All lines of a floor-mounted robot plug in at the back of its cast pedestal. Design what closes the opening and carries the fittings. The opening is 270 x 180 mm, in a flat land of at least 336 x 246 mm, both on one centre; we tap the land to suit.

Fittings, mounted from outside:
- two 16-size sockets: cut-out 35 x 86 mm, flange 44 x 116 mm, M4 screws at 32 x 103 mm;
- a battery box, 96 x 162 mm, with an 18 mm neck for its wires and M4 screws at 84 x 150 mm;
- an air fitting with M20 thread, 27 mm hexagon;
- an M6 earth stud.

Every back shell and nut must pass the opening. People pull plugs here, and the place is dusty and damp. The pedestal is open below and stands 6 mm off the floor, so its inside is not sealed; the sockets have sealed back shells. We need 200 a year.

The fittings fill most of the opening, so their layout comes first. The sockets stand side by side on the left, 70 mm apart, which leaves 26 mm between their flanges. The battery box takes the right. Air and earth share the strip below the sockets. All cut-outs stay inside 270 x 180 mm.

The plate is 330 x 240 mm and rests on the land all round, about 3 mm inside its edge. It has no gasket, which would seal nothing while the pedestal is open below. Six holes for M6 screws, three above and three below, hold it against a pulled plug.

It is 4 mm mild steel, laser-cut flat. That is thick enough for the fittings' M4 threads, more than five turns each, so their screws need no loose nuts behind the plate. The twelve threads are drilled in a jig and tapped.

Zinc protects it from damp and leaves bare metal for the earth stud. The outline has 16 mm corners and a 0.5 mm chamfer on both sides, since hands work here.

CAD program (FreeCAD, mm):

```python
"""Connector panel."""

import FreeCAD as App
import Part
from FreeCAD import Vector

EDGE_BREAK = 0.5
CLEAR = {3: 3.4, 4: 4.5, 5: 5.5, 6: 6.6, 8: 9, 10: 11, 12: 13.5, 16: 17.5, 20: 24}


def grid_of(wide, high, at):
    return [(at[0] + i * wide / 2, at[1] + j * high / 2) for i in (-1, 1) for j in (-1, 1)]


def oblong(wide, high, thick, r, at=(0, 0)):
    """A block centred on at, standing on z = 0, with its upright edges rounded."""
    block = Part.makeBox(wide, high, thick, Vector(at[0] - wide / 2, at[1] - high / 2, 0))
    upright = [e for e in block.Edges if e.BoundBox.ZLength > thick / 2]
    return block.makeFillet(r, upright)


def drum(d, z0, z1, points):
    return [Part.makeCylinder(d / 2, z1 - z0, Vector(x, y, z0)) for x, y in points]


PANEL_UP = 175
PANEL = (330, 240, 4)
PANEL_SCREWS = [(y, PANEL_UP + z) for y in (-150, 0, 150) for z in (-106, 106)]
SOCKETS, SOCKET_WINDOW, SOCKET_SCREWS = [(-95, 22), (-25, 22)], (35, 86), (32, 103)  # size 16B bulkhead housings
AIR_INLET, EARTH_STUD, BATTERY_AT, BATTERY_SCREWS = (-25, -66), (-95, -66), (75, 0), (84, 150)

wide, high, thick = PANEL
panel = oblong(wide, high, thick, 16)
ends = [e for e in panel.Edges if abs(e.CenterOfMass.z - thick / 2) > thick / 4]
panel = panel.makeChamfer(EDGE_BREAK, ends)

cuts = [oblong(SOCKET_WINDOW[0], SOCKET_WINDOW[1], thick, 3, at) for at in SOCKETS]
cuts += drum(CLEAR[6], 0, thick, [(y, z - PANEL_UP) for y, z in PANEL_SCREWS] + [EARTH_STUD])
cuts += drum(20.5, 0, thick, [AIR_INLET, BATTERY_AT])

# M4 tapped holes
tapped = [p for at in SOCKETS for p in grid_of(*SOCKET_SCREWS, at)] + grid_of(*BATTERY_SCREWS, BATTERY_AT)
cuts += drum(4, thick - 6, thick, tapped)

result = panel.cut(cuts)
Part.show(result)
```
